Turned by a hand lever, this part drives a rocking clamp plate away from a hardened cup. It must advance 2 mm in half a turn, push with 5.3 kN and stay put when the hand lets go. Distances run from the cup's flat, 10.8 mm wide face: the plate, in which the part is threaded, lies from 2 to 15 mm and tilts up to 3.6°. The lever's hub is 4 mm thick with its underside at 22 mm; its hole takes a 9.5 mm square, and an M5 screw with a washer holds it on. A careless hand can put 22.5 N m on it. Grease is renewed once a year. 1,500 a year.

Half a turn for 2 mm means a 4 mm pitch. Tr18 x 4 has a lead angle of 4.5° and holds itself as long as friction stays above about 0.08, which greased steel does.

The tip is a 13 mm dog, crowned to a radius of 53 mm. When the plate tilts by 3.6°, contact moves only 53 x sin 3.6° = 3.3 mm off centre and stays on the cup's face. A flat tip would bear on its edge.

The threaded body ends at 22 mm, where its flat carries the hub. The 9.5 mm square is 3.6 mm high, lower than the 4 mm hub, so the washer clamps the lever and not the square. The M5 thread is 9 mm deep in a 12 mm hole.

42CrMo4 is turned, the square is milled, and tip and thread flanks are hardened because they slide under load.

CAD program (CadQuery, mm):

```python
"""Clamp screw."""

import math
import cadquery as cq

BODY_EDGE = 1
CORE = {2.5: 2.05, 3: 2.5, 5: 4.2, 10: 8.5, 16: 14, 18: 14, 27: 25.5}  # tap drills
PITCH = {2.5: 0.45, 3: 0.5, 5: 0.8, 10: 1.5, 16: 2, 18: 4, 27: 1.5}
SCREW, SCREW_L = 18, 22  # Tr18 x 4, ISO 2904, greased; its lead angle of 4.5 degrees locks itself
THREAD_ANGLE = 30
THREAD_H = 2.25
SCREW_ROOT_W = 1.45
DOG_D, DOG_L, DOME_H = 13, 1.5, 0.4  # crowned tip
SQUARE_AF, SQUARE_H = 9.5, 3.6
HUB_SCREW, HUB_TAP, HUB_DRILL = 5, 9, 12


def both_ends(half):
    """An outline that is symmetric about its first axis."""
    return half + [(y, -z) for y, z in reversed(half)]


def thread_groove(root_r, root_w, way):
    """One turn of the clamp thread's groove, which opens outward (1) or inward (-1)."""
    deep = THREAD_H + 0.2
    helix = cq.Wire.makeHelix(PITCH[SCREW], PITCH[SCREW], root_r)
    return (
        cq.Workplane("XZ")
        .polyline(both_ends([
            (root_r, root_w / 2),
            (root_r + way * deep, root_w / 2 + deep * math.tan(math.radians(THREAD_ANGLE / 2))),
        ]))
        .close()
        .sweep(helix, isFrenet=True)
    )


r, c = SCREW / 2, (SCREW - DOG_D) / 2
dome_r = ((DOG_D / 2) ** 2 + DOME_H ** 2) / (2 * DOME_H)
dome_a = math.atan2(DOME_H, DOG_D / 2)  # half the angle of the dome's arc

screw = (
    cq.Workplane("XZ")
    .moveTo(0, 0)
    .threePointArc(
        (dome_r * math.sin(dome_a), dome_r * (1 - math.cos(dome_a))),
        (DOG_D / 2, DOME_H),
    )
    .lineTo(DOG_D / 2, DOG_L)
    .lineTo(r, DOG_L + c)
    .lineTo(r, SCREW_L - BODY_EDGE)
    .lineTo(r - BODY_EDGE, SCREW_L)
    .lineTo(0, SCREW_L)
    .close()
    .revolve(360, (0, 0), (0, 1))
)

groove = thread_groove(r - THREAD_H, SCREW_ROOT_W, 1)
for z in range(0, SCREW_L, PITCH[SCREW]):
    screw = screw.cut(groove.translate((0, 0, z)))

square = cq.Workplane("XY", origin=(0, 0, SCREW_L)).box(
    SQUARE_AF, SQUARE_AF, SQUARE_H, centered=(True, True, False)
)
screw = (
    screw.union(square)
    .faces(">Z").workplane(origin=(0, 0, 0))
    .hole(HUB_SCREW, HUB_TAP)
    .faces(">Z").workplane(origin=(0, 0, 0))
    .hole(CORE[HUB_SCREW], HUB_DRILL)
)

result = screw
```
